Inside a ride-on elephant's head, a steel bracket 4 mm thick carries the motor and pivots that flap the ears. It has to hang from a level 25 mm tube that runs fore and aft above its middle. Take as datum the point on the bracket's top face that is 17.5 mm below the tube's underside. From there the face falls to the rear at 27 degrees; at its middle it reaches 34 mm forward and 16 mm back, measured along the slope. The ears' levers pivot 200 mm out on either side and hold the ears by pads about 300 mm out, and a child may drag an ear down with 100 N. The join must not shift, or the ears will bind. Twenty a year.

What matters here is the sideways moment: 100 N at 300 mm is 30 N m, trying to fold the bracket down on one side. The 27 degree rake can simply be cut into a plate, so I need no bend or wedge.

I laser-cut an upright gusset from 6 mm S235 and weld it between bracket and tube. Its lower edge follows the slope over the bracket's full 50 mm. That is the gusset's weakest section, and it sees 30 000 / 300 = 100 MPa. The 4 mm bracket beside it sees 30 000 / 133 = 225 MPa, close to the 235 at which S235 yields, so in an overload the bracket bends first. The top edge lies along the tube and runs 10 mm further at each end, about 65 mm in all, which gives the upper weld more length. Thickness counts squared in this direction: at 3 mm the stress would be 400 MPa, above yield.

The model, in OpenSCAD:

```openscad
// Ear gusset. It hangs the bracket under the head tube; x runs to the rear and y up.

$fn = 96;

FRAME_D = 25;
PLATE = 6;
HEAD_TUBE_Z = 1500;
EAR_GEAR_AT = [0, -590, 1470];
EAR_RAKE = 27;
EAR_BRACKET_YS = [-34, 16];

top = HEAD_TUBE_Z - FRAME_D / 2 - EAR_GEAR_AT[2];
front = EAR_BRACKET_YS[0] * [cos(EAR_RAKE), -sin(EAR_RAKE)];
rear = EAR_BRACKET_YS[1] * [cos(EAR_RAKE), -sin(EAR_RAKE)];

module gusset() {
    linear_extrude(PLATE)
        polygon([
            front,
            rear,
            [rear[0] + 10, top],
            [front[0] - 10, top],
            [front[0] - 10, front[1]]
        ]);
}

gusset();
```
